Two of these pins carry a spring's force down to a flexible brass blade holder. Heights are from the holder's top face.

- The pin stands loose on the holder and pushes it down with up to 25 N.
- It slides in a fixed stainless guide, bore 3.6 mm, from height 9.8 to 19.2 mm. It is put in from below and must not come out upward.
- A leaf spring lies at about 31.6 mm, with a 3.7 mm slot round the pin. It presses on a 6-32 nut, 4.3 mm high, whose height is adjusted by a few millimetres. The slot must not slip off the pin.
- The pin travels up to about 2 mm over the whole range of settings.
- Splashed with compound and washed.
- 4,000 a year.

The pin needs a foot, a smooth shank and an adjustable thread. Cold heading and thread rolling give all three from 3 mm wire. A 6-32 thread rolls up from that wire to 3.5 mm, so it still passes the 3.6 mm guide from below.

I choose brass C260. It forms well, does not rust, and does not gall in a stainless guide as a stainless pin could.

The foot is a hexagon, 5.5 mm across flats and 2 mm high. It is too big for the guide, so the pin cannot leave upward, and it can be held while the nut is turned. A 0.3 mm fillet joins it to the shank.

The thread starts at 24 mm, above the guide, and runs to 42 mm. That leaves the nut room to move either way, and the tip stands some 9 mm above the leaf, so the slot stays on.

The part in CadQuery (millimetres):

```python
"""Crown pin."""

from math import sqrt
import cadquery as cq

UNC6_D = 3.5
WIRE_D = 3
PIN_L, PIN_THREAD_L, PIN_AF, PIN_HEAD_H = 42, 18, 5.5, 2


def corner(flats):
    return flats / sqrt(3)


thread = PIN_L - PIN_THREAD_L

result = (
    cq.Workplane("XY")
    .polygon(6, 2 * corner(PIN_AF))
    .extrude(PIN_HEAD_H)
    .faces(">Z")
    .workplane()
    .circle(WIRE_D / 2)
    .extrude(thread - PIN_HEAD_H)
    .faces(">Z")
    .workplane()
    .circle(UNC6_D / 2)
    .extrude(PIN_THREAD_L)
    .edges("%CIRCLE")
    .edges("<Z")
    .fillet(0.3)
)
```
